Cool a 1,200 W universal motor that runs at 21,500 rpm in a hand-fed drill. The fan sits on the motor's shaft, below the windings, and turns counter-clockwise seen from them. Heights are from a 20 mm shoulder on the shaft, up toward the windings.
- Seat: 16 mm, knurled, below the shoulder.
- Air comes down through a fixed ring with a 54 mm hole, its underside at +11.
- It must leave sideways, to windows round the rim that reach from −12.5 up to −4.
- A bearing boss, 37 mm across, ends at −7.7. The room is 80 mm across up to −4 and 89 mm above, or 83 mm between the fixed ring's four legs.
- The fan is fitted before the rotor is balanced.
- Warm air with carbon dust. 3,000 a year.

Air that enters at the middle and leaves at the rim calls for a radial fan. Twelve blades, 13 mm high and set 25° from the radius, stand on a 76 mm disc that closes the side toward the bearing. Their tips trail as the motor turns. If they led, their inner ends would meet the air badly, which wastes power and adds noise. The room leaves 2 mm all round the disc and 2 mm under the fixed ring. The windows lie below the blades, so the air turns down past the disc's edge to reach them.

The rim runs at π × 0.076 × 358 = 86 m/s. Stress in a flat disc is of the order of ρv², about 10 MPa. The blades add bending. Each weighs 0.46 g and pulls outward with 66 N; 28 N of that acts across its 1.8 mm thickness, 6 mm up, and makes about 20 MPa at its foot. As the blades stand on one side, their pull also dishes the disc, which adds roughly 30 MPa beside the hub. That makes some 40 MPa there, about half of what glass-filled nylon holds when warm.

The hub is thickened to 6.5 mm and pressed against the shoulder. Its bore is 0.09 mm under the 16 mm seat, and the knurl bites into it, so no key upsets the balance. Disc, hub and blades are drafted 1° and the mould opens straight along the axis.

CAD program (CadQuery, mm):

```python
"""Fan. Z = 0 is the disc's upper face, 4 mm below the shaft's shoulder; +Z points to the windings."""

import cadquery as cq

FAN_D, FAN_T, FAN_H, FAN_HUB, FAN_SEAT = 76, 2.5, 13, 4, 16

# the bore is plain: the shaft's knurl bites into it
disc = cq.Workplane("XY", origin=(0, 0, -FAN_T)).circle(FAN_D / 2).extrude(FAN_T, taper=1)
hub = cq.Workplane("XY").circle((FAN_SEAT + 5) / 2).extrude(FAN_HUB, taper=1)
blades = (
    cq.Workplane("XY")
    .polarArray(28.5, 0, 360, 12)
    .slot2D(17, 1.8, -25)  # the tips trail: the motor turns counter-clockwise seen from +Z
    .extrude(FAN_H, taper=1)
)

fan = (
    disc.union(hub)
    .union(blades)
    .faces("<Z")
    .workplane(origin=(0, 0, -FAN_T))
    .hole(FAN_SEAT - 0.09)
)

result = fan
```
